Inside a robot's joint drive, this shaft takes the motor's torque to a sun gear: 2.2 N m peak, up to 8400 rpm. Datum: the front face of the front bearing; distances run backward in mm.

Two 6802 bearings (15 x 24 x 5) lie at 0 to 5 and 17.8 to 22.8, and a spring pushes the rear one forward. The rotor is a ring of 37 bore from 3.5 to 15.3, recessed to 39 from there to 21.5.

The sun gear's shank, 9.54 across, reaches from -0.8 to 16.2; its teeth begin ahead of that. An encoder ring, 14.05 bore, lies at 25.3 to 26.8. A cable tube, 7.3 across, turns slowly through the middle and carries a magnet ring, 11 across, at 24.6 to 27.6. A circuit board begins at 29.

The gears' grease reaches the front end. 5400 a year.

Every neighbour is round and on one axis, so the shaft is turned, with its bore reamed. 7075 keeps the fast-turning mass low, and 2.2 N m hardly loads it.

The two bearing seats are 15.006 across, slightly tight. Shoulders of 17.4 stop both bearings and touch only their inner rings. Between them the shaft swells to a solid hub of 36.96, on which the rotor is bonded. A collar of 38.6 stops the rotor and lies inside its recess.

Pressing the sun's shank in would swell a bearing seat. So the bore is 9.7 through the front seat and narrows to 9.5 only from 6 mm on. The shank grips for 10 mm, inside the thick hub, and ends 1.6 before the rear seat.

At the tail, a 14 mm spigot centres the encoder ring. A 12 mm counterbore, 3 deep, gives the tube's magnet ring 0.5 of air all round. It begins 1 mm behind the rear bearing, so it doesn't weaken that seat.

The model, in build123d:

```python
"""Small rotor shaft. Z = 0 is the drive's output face and backward is -Z; the brief's datum, the front bearing's front face, lies at z = -24.5."""

import math
from dataclasses import dataclass
from build123d import *

LEAD_IN = 0.4  # chamfer on seats and spigots
BEARING_FIT = 0.006
SUN_TEETH = 18
PLANET_TEETH = 27
FINE_FLANGE = 1
RETAINER = 2.5
CASE_WALL = 2
END_WALL = 1.5
CUP_RIM = 3
NIP = 0.03  # the output bearing stands so far proud: the retainer clamps its outer ring, the link's hub its inner
END_PLAY, CARRIER_LIP, END_TURNS = 0.2, 1.2, 2.5
CUP_SKIRT = 8
BALL_WIDTH, BEARING_LIP = 5, 1  # 68 series
SPRING_ROOM = 1
ROTOR_STOP = 2.5  # the rotor's shoulder lies so far before the rear bearing
MAGNET_HEIGHT, MAGNET_GAP = 1.5, 2.2  # of the rotor's encoder ring; the gap is to the board's underside
RING_RECESS = 1.2
RING_ROOM = 3


@dataclass(frozen=True)
class Module:
    name: str
    d: float
    peak: float  # N m at the output
    rpm: float
    bore: float  # crossed roller bearing
    outside: float
    width: float
    tooth: float  # module of the gears
    face: float  # of the second stage
    first_face: float
    nested: bool  # the first stage has a ring gear of its own, inside the motor
    carrier: float  # thickness of the first carrier
    thrust: float  # of the hardened plate under the first stage; a bought gear set holds its own planets
    pin: float
    needle: float
    stub: float  # shank of the first sun
    tube: float
    tube_wall: float
    stack: float  # frameless motor
    gap_d: float
    rotor_bore: float
    journal: float  # rotor bearings
    journal_seat: float
    mount_circle: float
    mount_screw: int
    output_circle: float
    output_screw: int
    pilot: float  # spigot that centres the module in its link
    hub: float  # of the link that it drives
    hub_floor: float

    def __post_init__(self):
        flange = RETAINER + self.width + CARRIER_LIP
        carrier_top = flange + self.face + 2 * END_PLAY
        wall = carrier_top + self.carrier + self.first_face + 2 * END_PLAY + self.thrust
        ring_end = carrier_top + 2 * END_PLAY if self.nested else wall
        ledge = ring_end + FINE_FLANGE if self.nested else wall  # the floor of the housing's wide bore
        shoulder = ledge + END_WALL  # the housing's face before the end turns
        stack_top = shoulder + 0.5 + END_TURNS
        floor = stack_top + self.stack + END_TURNS + 0.5
        self.__dict__.update(
            r=self.d / 2, flange=flange, carrier_top=carrier_top, wall=wall, ring_end=ring_end, ledge=ledge, shoulder=shoulder, stack_top=stack_top, floor=floor,
            back=floor + END_WALL + CUP_RIM, stator=self.d - 2 * CASE_WALL, race=RETAINER + self.width - NIP, rim_r=self.d / 2 - 5.5,
            front_ball=wall + BEARING_LIP, rear_ball=floor + END_WALL - RING_RECESS - BEARING_LIP - SPRING_ROOM - BALL_WIDTH,
            mouth=shoulder - CUP_SKIRT, way=self.tube - 2 * self.tube_wall, dowel_depth=self.hub_floor + 0.5,
            orbit=self.tooth * (SUN_TEETH + PLANET_TEETH) / 2, board=self.d - 4)


SMALL = Module("Small", d=62, peak=50, rpm=336, bore=40, outside=51, width=5, tooth=0.6, face=8, first_face=3.5, nested=False, carrier=2.5, thrust=0, pin=5, needle=1.5, stub=9.5, tube=7.3, tube_wall=0.25,
               stack=18, gap_d=46, rotor_bore=37, journal=15, journal_seat=24, mount_circle=56, mount_screw=3, output_circle=30, output_screw=4, pilot=50, hub=44, hub_floor=4)


def outline(corners, plane=Plane.XY):
    """A face inside corners (u, v) or (u, v, radius)."""
    points, edges, ends = [Vector(c[0], c[1]) for c in corners], [], []
    for k, corner in enumerate(corners):
        p = points[k]
        if len(corner) < 3 or not corner[2]:
            ends.append((p, p))
            continue
        a, b = (points[k - 1] - p).normalized(), (points[(k + 1) % len(points)] - p).normalized()
        half = math.radians(a.get_angle(b)) / 2
        run = corner[2] / math.tan(half)
        ends.append((p + a * run, p + b * run))
        edges.append(Edge.make_three_point_arc(p + a * run, p + (a + b).normalized() * corner[2] * (1 / math.sin(half) - 1), p + b * run))
    edges += [Edge.make_line(ends[k - 1][1], ends[k][0]) for k in range(len(ends)) if (ends[k - 1][1] - ends[k][0]).length > 1e-6]
    return plane * Face(Wire(edges))


def turned(profile):
    """A round piece about Z from corners (radius, z)."""
    with BuildPart() as piece:
        revolve(outline(profile, Plane.XZ), Axis.Z)
    return piece.part


def shaft_profile(m):
    """Shoulders stop both bearings, the rotor and the encoder's ring."""
    c, j, seat_r, nose = LEAD_IN, (m.journal + BEARING_FIT) / 2, m.rotor_bore / 2 - 0.02, m.wall + END_PLAY
    front, rear, tail, way = m.front_ball + BALL_WIDTH, m.rear_ball, m.back - MAGNET_GAP, m.stub / 2
    collar, step_ = rear - ROTOR_STOP, tail - MAGNET_HEIGHT
    return [(r, -depth) for r, depth in [
        (way + c, nose), (j - c, nose), (j, nose + c), (j, front), (j + 1.2, front), (j + 1.2, front + 1), (seat_r - c, front + 1), (seat_r, front + 1 + c),
        (seat_r, collar), (seat_r + 0.8, collar), (seat_r + 0.8, rear - 1), (j + 1.2, rear - 1), (j + 1.2, rear), (j, rear), (j, step_ - c), (j - 0.1, step_), (j - 0.5, step_),
        (j - 0.5, tail), (j - 1.5, tail), (j - 1.5, tail - RING_ROOM), (way, tail - RING_ROOM), (way, front + 1), (way + 0.1, front + 1), (way + 0.1, nose + c - 0.1)]]


m = SMALL

result = turned(shaft_profile(m))
```
